By hand and without tools, the owner of a pool cleaner opens four clips round its rim to lift off the cover. Each clip turns with a 4 mm grooved steel pin, 4.2 mm over the grooves in its middle, between cheeks 27 mm apart; measured from the pin's axis, it hooks over a ridge on the cover 18.2 mm up and 0.8 mm outward, must stay within 5.5 mm outward, and when open meets a sloping stop 5 mm from the axis, at 160°. Lifting the machine full of water pulls each clip with 16 N, in chlorinated water, and 200,000 are needed a year.

The clip must flex at every opening for years, which suits acetal. But chlorine slowly attacks acetal, and the pin keeps the bore stretched, so cracks would start there. Before the material is settled, clips on their pins must come through a long soak in chlorinated water and still snap without a crack. Its leg is 1.6 mm thick and 26 mm wide, and bends to let the lip snap over the ridge. The lip reaches 7.5 mm inward and ends in a barb 0.65 mm deep, which holds it past the ridge.

The ridge pushes up 0.8 mm outside the pin, so a pull on the cover turns the clip shut. The leg's middle is 3.9 mm from that line: 16 x 3.9 = 62 N mm, which bends it with about 7 MPa.

Below the pin a flat heel at 5 mm meets the stop, so the open clip hangs where a hand has little lever on it. The bore grips the pin's grooves over its middle 10 mm, at 3.92 mm, and widens toward both ends. The profile is drawn along the pin, so the hook needs no slide.

The part in CadQuery (millimetres):

```python
"""Clip. Drawn about its pin: X outward, Y up. The ridge bears outside the pin, so a pull on the cover draws it shut."""

import math

import cadquery as cq

FINE_DRAFT = 0.6
RIM_R = 165
CLIP_W = 26
CLIP_T = 1.6
CLIP_TOP_Z = 72.1
PIN_R = 159.5
PIN_Z = 52
PIN_D = 4
HEEL = 5
LIP_L = 7.5
RIDGE_R = 160.3
RIDGE_Z = 70.2
BARB = 0.65

out, top, under = RIM_R - PIN_R, CLIP_TOP_Z - PIN_Z, RIDGE_Z - PIN_Z
nose, crest, bore = out - LIP_L, RIDGE_R - PIN_R, PIN_D / 2 - 0.04
lean = CLIP_W / 2 * math.tan(math.radians(FINE_DRAFT))

outline = [
    (0, -HEEL), (out, -HEEL), (out, top), (nose, top), (nose, under + 0.2), (nose + 0.6, under - BARB), (nose + 0.9, under - BARB),
    (crest, under), (out - CLIP_T, under), (out - CLIP_T, 4), (0, 0),
]


def section(z, inset):
    """The hook's outline at height z, every side moved in by the inset."""
    points = [cq.Vector(x, y, z) for x, y in outline]
    up = cq.Vector(0, 0, 1)
    corners = []
    for a, b, c in zip(points[-1:] + points[:-1], points, points[1:] + points[:1]):
        n1, n2 = up.cross(b - a).normalized(), up.cross(c - b).normalized()
        corners.append(b + (n1 + n2) * (inset / (1 + n1.dot(n2))))
    wire = cq.Wire.makePolygon(corners, close=True)
    # The inner corner's radius grows as the sides move in
    for i, radius in ((2, 2.8 - inset), (8, 1 + inset), (3, 1 - inset)):
        vertex = min(wire.Vertices(), key=lambda v: (v.Center() - corners[i]).Length)
        wire = wire.fillet2D(radius, [vertex])
    return wire


hook = cq.Solid.makeLoft([section(0, 0), section(CLIP_W / 2, lean)], True)
boss = cq.Solid.makeCone(4.2, 4.2 - lean, CLIP_W / 2)

# The pin's grooves bite in the middle of the bore
pin_hole = (
    cq.Workplane("XZ")
    .polyline([(0, 0), (bore, 0), (bore, 5), (bore + 0.25, 5.5), (bore + 0.4, CLIP_W / 2), (0, CLIP_W / 2)])
    .close()
    .revolve(360, (0, 0, 0), (0, 1, 0))
)

clip = (
    cq.Workplane(obj=hook)
    .union(cq.Workplane(obj=boss))
    .cut(pin_hole)
    .mirror("XY", union=True)
)

result = clip
```
